Between a stepper motor and a removable pump head sits an acetal slider that forgives 0.6 mm of offset between the shafts. Your part joins that slider to the motor. Distances are measured back from the head's mounting face, on the shaft axis.

- Motor shaft: 6.35 mm, ending at 13 mm, with a flat 2.6 mm from the axis between 13 and 28 mm.
- Slider: 16.96 mm by 11 mm, 8 mm deep, front face at 2.2 mm. It must slide 0.6 mm either way along its 11 mm side. A 5.15 mm peg, 2 mm long, on its back needs a round hole that stops it wandering further.
- Room: 26 mm across, from 1.5 mm to the motor's plate at 30 mm.

Torque reaches 1.26 Nm, in both directions, at up to 400 rpm. Play between part and slider should stay under 1°. Drips may reach it when the head is off. We build 3,000 a year.

I turn this from 303 bar, which machines freely and doesn't rust if drips get in. It is 24 mm across and 24 mm long, which leaves 3.8 mm to the motor's plate.

A slot 17 mm wide and 8 mm deep runs right across the front. It leaves the slider 0.04 mm of play, or about 0.2° either way over its 11 mm: 0.4° in all when the motor reverses, which is under 1°. The slot's walls are nearly 17 mm long, so the slider stays fully backed when it moves 0.6 mm. At 1.26 Nm each wall takes about 1,260 / 7.3 = 170 N, spread over half the slider's side, 5.5 × 8 mm: about 4 MPa, which is light for acetal.

The 6.35 mm bore is reamed right through. Its rear holds 13 mm of motor shaft, and its front end takes the slider's peg with 0.6 mm all round, so one bore does both jobs. An M4 set screw, 17 mm from the front, bears on the shaft's flat, so the shaft can't turn under it when the motor reverses.

The model, in build123d:

```python
"""Coupling. Its front face is at z = 0, 2.2 mm behind the head's mounting face; z points forward, to the head."""

from build123d import *

CUT = Mode.SUBTRACT
ADD = Mode.ADD
DOWN = (Align.CENTER, Align.CENTER, Align.MAX)
DRAFT = 0.6
MOTOR_SHAFT = 6.35
COUPLING_D = 24
COUPLING_L = 24
COUPLING_SCREW = 17
SLIDER = (17, 11, 8)


def prism(outline, z0, z1, mode=ADD, taper=DRAFT, on=Plane.XY):
    """An outline at z0, drawn out to z1; it narrows on the way by its draft."""
    way, solids = Vector(0, 0, z1 - z0), []
    for face in outline.faces():
        solid = Solid.extrude(face, way)
        if taper:
            solid = solid.draft(solid.faces().filter_by(lambda f: abs(f.normal_at().Z) < 0.5), Plane((0, 0, 0), z_dir=way), taper)
        solids.append(on.offset(z0) * solid)
    add(solids, mode=mode)


def pins(places, d, z0, z1, mode=ADD, taper=DRAFT, on=Plane.XY):
    """Round bosses or holes, d across at z0."""
    with BuildSketch() as circles:
        with Locations(*places):
            Circle(d / 2)
    prism(circles.sketch, z0, z1, mode, taper, on)


with BuildPart() as coupling:
    Cylinder(COUPLING_D / 2, COUPLING_L, align=DOWN)
    chamfer(coupling.edges().filter_by(GeomType.CIRCLE), 0.5)
    Cylinder(MOTOR_SHAFT / 2, COUPLING_L, align=DOWN, mode=CUT)
    Box(SLIDER[0], COUPLING_D, SLIDER[2], align=DOWN, mode=CUT)
    pins([(0, -COUPLING_SCREW)], 4, 0, -COUPLING_D, CUT, 0, Plane.XZ)

result = coupling.part
```
